Front frame of a robot's tablet head. Origin: middle of the front face; v upward, depth rearward.

It holds, in front, a touch glass 351.4 x 255.4 x 1.1 with 29 mm corners, whose flat tail leaves rearward at (25, -106), 18 mm wide. Four 1.2 mm holes in the glass, at x ±20 and ±60, v 115, let the sound in. Behind it: an LCD 305 x 188 x 4.5 centred at v -5, active area 294 x 165; a face camera with a 6 mm lens at v 98; and a strip of four microphones at x ±20 and ±60, v 115. The strip's front lies 8.2 deep, with screw holes at x ±40, and each microphone must hear only through its own port. Adhesive tape holds the glass, the LCD and the camera to the frame.

The head shell behind is 358 x 262 with 32 mm corners and 2.5 mm walls. It has 3.4 mm holes at (±150, 106) and (±150, -108), their seats 12.5 deep. Fingers press the screen all day; it is wiped with disinfectant. 1,500 a year.

So many small seats on one thin frame mean injection moulding, in black ABS like a screen surround. The frame is 4.2 mm thick, and 12.5 mm deep with its bosses.

The glass lies in a pocket 1.4 mm deep, 0.3 below the rim less the thickness of its tape, with 1.1 mm of gap round it; 2.8 mm of plastic remains behind its border. Over the window the glass bears a finger alone: 10 N in the middle bends it about 0.6 mm, and the LCD lies 2.8 mm behind it. The window is 296 x 168, a little more than the active area. A 24 x 4 mm slot passes the tail, and a 6.4 mm hole the lens.

Four bosses reach back to the shell's seats, for 2.9 mm thread-forming screws from behind, so none shows in front. A lip 1.5 mm thick and 2.5 deep centres the frame inside the shell.

Each microphone has its own sound pipe, which ends 0.7 mm short of the strip: a foam ring seals that gap. In front, the glass's tape must close round each port. Two 4 mm bosses hold the strip.

The part in CadQuery (millimetres):

```python
"""Head bezel."""

import math
import cadquery as cq


def tan(degrees):
    return math.tan(math.radians(degrees))


SIDES = (1, -1)
WALL = 2.5
DRAFT = 1.5
HEAD = (358, 262, 18)
HEAD_CORNER = 32
BEZEL_RIM = 2.2
TOUCH_T = 1.1
BEZEL_T = 4.2
HEAD_WINDOW = (296, 168)
HEAD_PANEL_V = -5
HEAD_SCREWS = [(s * 150, v) for v in (106, -108) for s in SIDES]
TOUCH_TAIL = (25, -106)
TOUCH_SLOT = (24, 4)
FACE_CAMERA_V = 98
MIC_V = 115
MIC_LIFT = 4
MIC_SCREWS = 80
MICS = (-60, -20, 20, 60)
GASKET_GAP = 0.7
MIC_MOUNTS = [(s * MIC_SCREWS / 2, MIC_V) for s in SIDES]
HEAD_SEAT = 2 * WALL + 0.5 - HEAD[2]  # where the bezel's bosses meet the shell's cups


def rounded(width, height, radius):
    """A rectangle with round corners."""
    return cq.Sketch().rect(width, height).vertices().fillet(radius).reset()


def boss(screw, length):
    """A boss for a thread-forming screw: its mouth at z = 0, its root toward +z."""
    tube = cq.Solid.makeCone(screw + 0.2, screw + 0.2 + length * tan(0.6), length)
    mouth = 0.42 * screw
    return tube.cut(
        cq.Solid.makeCone(
            mouth + tan(0.6), mouth - (length + 1) * tan(0.6), length + 2, cq.Vector(0, 0, -1)
        )
    )


def place(shape, points, z):
    """Copies of a shape at these points, at height z."""
    return cq.Workplane("XY", origin=(0, 0, z)).pushPoints(points).eachpoint(shape, True)


mics = [(x, MIC_V) for x in MICS]

bezel = (
    cq.Workplane("XY", origin=(0, 0, -BEZEL_T))
    .placeSketch(rounded(HEAD[0], HEAD[1], HEAD_CORNER))
    .extrude(BEZEL_T, taper=DRAFT)
    .faces(">Z")
    .edges()
    .fillet(1)
)
recess = (
    cq.Workplane("XY")
    .placeSketch(rounded(HEAD[0] - 2 * BEZEL_RIM, HEAD[1] - 2 * BEZEL_RIM, HEAD_CORNER - BEZEL_RIM))
    .extrude(-TOUCH_T - 0.3)
)
bezel = bezel.cut(recess)

# a lip inside the shell
lip_plane = cq.Workplane("XY", origin=(0, 0, -BEZEL_T))
lip = lip_plane.placeSketch(rounded(HEAD[0] - 6, HEAD[1] - 6, HEAD_CORNER - 3)).extrude(-2.5, combine=False)
lip = lip.cut(
    lip_plane.placeSketch(rounded(HEAD[0] - 9, HEAD[1] - 9, HEAD_CORNER - 4.5)).extrude(-2.5, combine=False)
)

bezel = (
    bezel.union(lip)
    .union(place(boss(2.9, -HEAD_SEAT - BEZEL_T), HEAD_SCREWS, HEAD_SEAT))
    .union(place(boss(2.2, MIC_LIFT - GASKET_GAP), mics, GASKET_GAP - BEZEL_T - MIC_LIFT))  # sound pipes
    .union(place(boss(2.2, MIC_LIFT), MIC_MOUNTS, -BEZEL_T - MIC_LIFT))
    .cut(place(cq.Solid.makeCone(0.93, 0.87, MIC_LIFT + 1.4), MIC_MOUNTS, -BEZEL_T - MIC_LIFT))
)

openings = (
    cq.Workplane("XY")
    .placeSketch(rounded(*HEAD_WINDOW, 2).moved(cq.Location(cq.Vector(0, HEAD_PANEL_V, 0))))
    .extrude(-BEZEL_T)
    .pushPoints([(0, FACE_CAMERA_V)])
    .circle(3.2)
    .extrude(-BEZEL_T)
    .pushPoints(mics)
    .circle(0.4 * 2.2)
    .extrude(-BEZEL_T)
    .pushPoints([TOUCH_TAIL])
    .slot2D(*TOUCH_SLOT)
    .extrude(-BEZEL_T)
)

result = bezel.cut(openings)
```
